On a rubber hardness gauge, the foot screws along a stem to set the indenter's protrusion. This ring then jams the foot so that the setting holds. Heights are from the foot's top face.

- Stem: M11 x 0.5 external thread, ending at +5 mm. The case begins at +5.5 mm.
- Foot: 16 mm across, pushed upward by up to 12.5 N in use.
- The bezel's back stands 8.5 mm in front of the stem's axis, from +2 mm upward, so no tool reaches the ring from the front.
- The ring may come to rest at any angle, and must still be tightened and slackened with a simple hand tool.
- A tamper label wraps the joint and reaches +3.7 mm. It must lie flat and hide the place where the tool grips.
- Calibration opens the joint once a year.
- 8,000 a year are needed, for dusty indoor use.

Only 5 mm of thread is free above the foot. A ring 4 mm high uses eight turns of it and leaves 1 mm, two turns, to slacken.

The outside is 16 mm, like the foot, so the label bridges the joint without a step. It also passes the bezel with 8.5 - 8 = 0.5 mm to spare. Spanner flats would break the round surface under the label, so a hook wrench turns the ring by a small hole.

There are four holes, 90° apart. Wherever the ring stops, one lies within 45° of straight back, clear of the bezel. Each is 1.5 mm wide and 1.2 mm deep before its drill point, and about 0.8 mm of metal remains to the thread. They sit at mid-height, from 1.25 to 2.75 mm, so the label covers them.

The ring is turned from 303 stainless bar, which cuts a clean fine thread and needs no plating that yearly wrench work could chip.

CAD program (CadQuery, mm):

```python
"""Lock ring. Jammed against the foot with a hook wrench; the seal covers its holes and the joint."""

import cadquery as cq

EDGE = 0.3
TOMMY_D = 1.5  # holes for a tommy bar or hook wrench
FOOT_D = 16
FOOT_THREAD = 11
LOCK_RING_L = 4
WRENCH_ANGLES, WRENCH_DEPTH = (0, 90, 180, 270), 1.2  # wherever the ring comes to rest, one of its holes is clear of the bezel


def drilled_hole(d, depth):
    """The room of a blind hole that goes down from z = 0."""
    return (
        cq.Workplane("XZ")
        .polyline([(0, 0), (d / 2, 0), (d / 2, -depth), (0, -depth - 0.3 * d)])
        .close()
        .revolve(360, (0, 0), (0, 1))
    )


ring = (
    cq.Workplane("XY")
    .circle(FOOT_D / 2)
    .extrude(LOCK_RING_L)
    .edges("%CIRCLE")
    .chamfer(EDGE)
    .faces(">Z")
    .workplane()
    .hole(FOOT_THREAD)
)

wrench_hole = (
    drilled_hole(TOMMY_D, WRENCH_DEPTH)
    .rotate((0, 0, 0), (0, 1, 0), 90)
    .translate((FOOT_D / 2, 0, LOCK_RING_L / 2))
)
for angle in WRENCH_ANGLES:
    ring = ring.cut(wrench_hole.rotate((0, 0, 0), (0, 0, 1), angle))

result = ring
```
